In a centrifuge's lid lock, a solenoid plunger hangs on one arm of a pivoted catch. A jolt could make the plunger draw the catch, so the other arm needs a counterweight, which also works a switch.

- To balance: plunger and link pin, 26.3 g at 26 mm from the pivot, and 63 g mm from the catch itself. Within 5%.
- Seat: a reamed 5.0 mm hole in the 2 mm stainless catch, 34 mm to the other side of the pivot.
- Switch: its lever is 3.6 mm wide, and its middle lies 8.8 mm behind the catch's back face. With the catch home, the lever must be held 2 mm from the hole's axis. It pushes back with 0.5 N.
- The frame lies 12 mm behind that same face.
- In front of the catch, stay within 10 mm of the hole's axis, because a nut stands beside it.
- It must not work loose. 4,000 are needed yearly.

The moment to balance is 26.3 x 26 + 63 = 747 g mm, so at 34 mm the weight should be 22.0 g. Brass is dense, and C360 cuts quickly on a lathe. A body 14 mm across and 16 mm long, with its finger, holds 2.63 cm³. At 8.5 g/cm³ that is 22.4 g, 2% over.

One turned piece does both jobs. The body stays in front of the catch, 7 mm from the axis where 10 is allowed. A 4 mm finger passes through the hole and reaches 10.5 mm behind the catch. It covers most of the width of the switch's lever and stops 1.5 mm short of the frame. Its radius of 2 mm holds the lever where the switch needs it.

Between them is a 5.04 mm seat, pressed into the 5.0 mm hole until the body's shoulder meets the catch. A 1 mm cone leads from finger to seat, so that it enters straight.

CAD program (CadQuery, mm):

```python
"""Catch weight. It balances the plunger about the pivot, so that no jolt draws the catch. Its finger presses the catch's switch."""

import cadquery as cq

SHEET = 2
EDGE = 0.5
PIVOT_D = 5
WEIGHT_D = 14
WEIGHT_L = 16
WEIGHT_SEAT = PIVOT_D + 0.04
FINGER_D = 4
FINGER_L = 10.5

weight = (
    cq.Workplane("XZ")
    .polyline([
        (0, -FINGER_L),
        (FINGER_D / 2, -FINGER_L),
        (FINGER_D / 2, -1),
        (WEIGHT_SEAT / 2, 0),
        (WEIGHT_SEAT / 2, SHEET),
        (WEIGHT_D / 2, SHEET),
        (WEIGHT_D / 2, SHEET + WEIGHT_L),
        (0, SHEET + WEIGHT_L),
    ])
    .close()
    .revolve(360, (0, 0), (0, 1))
    .faces("<Z or >Z")
    .edges()
    .chamfer(EDGE)
)

result = weight
```
